Close the ABS box that holds a drone's pouch cell, for good: children must not get at the cell. Heights are from the box's rim, y toward the nose. The rim's walls are 0.9 mm thick, 32.6 mm apart over the outside, with the front face at y 25.2; a connector 12 mm wide fills the middle of the front wall. At the tail the box's wall stands higher, its inner face an arc at y -57.4. The cell is 30 mm wide, lies from y -43 to 19 and ends 0.3 mm below the rim; it must not be pressed or shaken by the joining. The drone's bay has its roof 1.3 mm above the rim. Far below, a latch strip ends at y -51.5, its top 10.9 mm down. It needs 1 mm of lift, and should get no more than about 1.3 mm.

A permanent joint between thin walls suggests ultrasonic welding, so the lid is moulded in ABS like the box. Pointed beads, 0.6 mm wide and 0.3 mm high, run over the middle of the side and front walls and stop at the connector. Welded, they flatten to a film 0.75 mm wide and 0.12 mm thick of the same section.

The plate is 0.9 mm thick. With the film that leaves 0.3 mm under the bay's roof and 0.4 mm over the cell, so the welding horn never works on the cell. The front edge is chamfered to enter the bay.

Two cross bars, 1.5 mm deep, fit between the side walls with 0.1 mm of play a side and centre the lid for welding. They stand 0.4 mm beyond the cell's ends and so also limit its travel. A post hangs over the latch's tip and stops it after 1.3 mm, before a strong thumb overbends it.

The model, in OpenSCAD:

```openscad
/* Battery lid. z = 0 lies 8.32 mm above the box's rim. It is drawn as welded; for the mould, set welded to false, which draws the pointed beads. */

$fn = 360;

WALL = 1;
DRAFT = 1;
RIB_DRAFT = 0.6;
PLAY = 0.1;
BODY_TAIL = -59.3;
BODY_TAIL_RADIUS = 64;
BILGE_INSET = 1.8;
KEEL = -21.5;
FLOOR = KEEL + WALL;
CELL_LENGTH = 62;
CELL_THICK = 10;
CELL_Y = -12;
CASE_WALL = 0.9;
CASE_HALF = 16.1;
CASE_FRONT = 25;
WELD_BEAD = [0.6, 0.3];  // width and height of the lid's energy director, as moulded
WELD_FILM = [0.75, 0.12];  // and as melted
PAD_THICK = 1;
CELL_GAP = 0.4;
CELL_BOTTOM = FLOOR + CASE_WALL + PAD_THICK;
LID_BOTTOM = CELL_BOTTOM + CELL_THICK + CELL_GAP;
CASE_CORNER = 1.2;
CASE_LEAD_IN = 1;
LATCH_THICK = 1.3;
LATCH_FACE = -51;
LATCH_LIFT = 1.3;
PLUG_WIDTH = 12;
EPS = 0.01;

welded = true;

grow = (LID_BOTTOM - FLOOR) * tan(DRAFT);

// A prism along x through [y, z] corners.
module across(x0, x1, corners) {
    translate([min(x0, x1), 0, 0])
        rotate([90, 0, 90])
            linear_extrude(abs(x1 - x0))
                polygon(corners);
}

// A rectangular rib that hangs from height start to height end; it narrows on the way.
module drafted(size, start, end, angle = DRAFT) {
    inset = 2 * (start - end) * tan(angle);
    translate([0, 0, start])
        mirror([0, 0, 1])
            linear_extrude(start - end, scale = [1 - inset / size.x, 1 - inset / size.y])
                square(size, center = true);
}

// The round tail of the body seen from above.
module tail_plan(inset) {
    translate([0, BODY_TAIL + BODY_TAIL_RADIUS])
        circle(BODY_TAIL_RADIUS - inset);
}

// The battery seen from above, before its tail is shaped; the front corners lead it into the bay.
module case_plan(inset) {
    half = CASE_HALF - inset;
    front = CASE_FRONT - inset;
    corner = CASE_CORNER - inset * (2 - sqrt(2));
    polygon([
        [-half, -64], [half, -64],
        [half, front - corner], [half - corner, front],
        [-half + corner, front], [-half, front - corner]
    ]);
}

function weld_section(at, width, height) = concat(
    [[at + width / 2, LID_BOTTOM], [at + width / 2, LID_BOTTOM + EPS],
     [at - width / 2, LID_BOTTOM + EPS], [at - width / 2, LID_BOTTOM]],
    welded
        ? [[at - width / 2, LID_BOTTOM - height], [at + width / 2, LID_BOTTOM - height]]
        : [[at, LID_BOTTOM - height]]
);

// Under the lid, over the middle of the tub's side and front walls: a pointed bead as moulded, a flat film once it is welded.
module weld_seam() {
    inset = CASE_WALL / 2 - grow;
    x = CASE_HALF - inset;
    y = CASE_FRONT - inset;
    size = welded ? WELD_FILM : WELD_BEAD;
    for (side = [1, -1]) {
        rotate([0, 0, 90])
            across(LATCH_FACE, y - CASE_CORNER, weld_section(side * x, size[0], size[1]));
        across(side * (PLUG_WIDTH / 2 + 0.5), side * (x - CASE_CORNER), weld_section(y, size[0], size[1]));
    }
}

module plate() {
    front = CASE_FRONT + grow;
    top = LID_BOTTOM + CASE_WALL;
    lead_in = CASE_LEAD_IN / 2;
    difference() {
        translate([0, 0, LID_BOTTOM])
            linear_extrude(CASE_WALL)
                intersection() {
                    case_plan(-grow);
                    tail_plan(BILGE_INSET + 0.3);
                }
        across(-CASE_HALF - 1, CASE_HALF + 1, [
            [front - lead_in - EPS, top + EPS],
            [front + EPS, top - lead_in - EPS],
            [front + EPS, top + EPS]
        ]);
    }
}

union() {
    plate();
    weld_seam();

    // they locate the lid, and the cell's ends
    inner = CASE_HALF - CASE_WALL + grow - PLAY;
    for (y = [CELL_Y - CELL_LENGTH / 2 - 1, CELL_Y + CELL_LENGTH / 2 + 1])
        translate([-inner, y - 0.6, LID_BOTTOM - 1.5])
            cube([2 * inner, 1.2, 1.5 + EPS]);

    // stops the thumb from overbending the latch
    translate([0, LATCH_FACE + 1, 0])
        drafted([6, 1.4], LID_BOTTOM + EPS, FLOOR + LATCH_THICK + LATCH_LIFT, RIB_DRAFT);
}
```
